- Sets the depth and spacing of ten magnets while they are bonded into a motor's rotor cup, and stays in the motor.
- Datum: motor axis; z = 0 at the magnets' lower ends.
- Cup: bore 130 mm. A gluing mandrel can hold the part at any depth.
- Magnets: radius 56.9 to 64.9 mm, 76 mm long, each covering 33° at a pitch of 36°. They stand on this part.
- Stator: 112 mm across, fixed, inside the magnets.
- It must not disturb the magnetic field.
- Turns at 3,230 rpm, near windings that may reach 150 °C before their thermal switch opens.
- 3,000 a year.

The gaps between magnets are only 3° wide, about 3.2 mm, and ten of them must be even. A moulded ring with teeth sets them all at once, with no loose spacers. Glass-filled PA6 is non-magnetic and stays stiff in a hot motor.

The ring is 2.5 mm thick and 129.8 mm outside, which leaves 0.1 mm for glue in the cup. Its bore is 115 mm, so it sits 0.6 mm behind the magnets' inner faces and cannot be the first thing to meet the stator.

Ten teeth, 3 mm square and 8 mm high, stand in the gaps. They have about 0.06 mm of play at their tightest corner, and half a degree of draft that also leads the magnets in. Only the ends of the magnets need guiding, so the teeth stay short. The back is flat: it is the parting face of the mould and rests on the mandrel.

The part in CadQuery (millimetres):

```python
"""Magnet comb. The magnets stand on its ring, and its teeth set their pitch.

Here z = 0 is the ring's flat back; the magnets' lower ends, the brief's datum, are at z = 2.5.
"""

import cadquery as cq

CUP_R = 65
POLES = 10
MAGNET_T = 8
GLUE = 0.1
COMB_T = 2.5


def ring(bore, outside, height):
    return cq.Workplane("XY").circle(outside / 2).circle(bore / 2).extrude(height)


teeth = (
    cq.Workplane("XY", origin=(0, 0, COMB_T))
    .polarArray(CUP_R - MAGNET_T / 2, 180 / POLES, 360, POLES)
    .rect(3, 3)
    .extrude(8, taper=0.5)
)

result = ring(2 * (CUP_R - MAGNET_T) + 1, 2 * (CUP_R - GLUE), COMB_T).union(teeth)
```
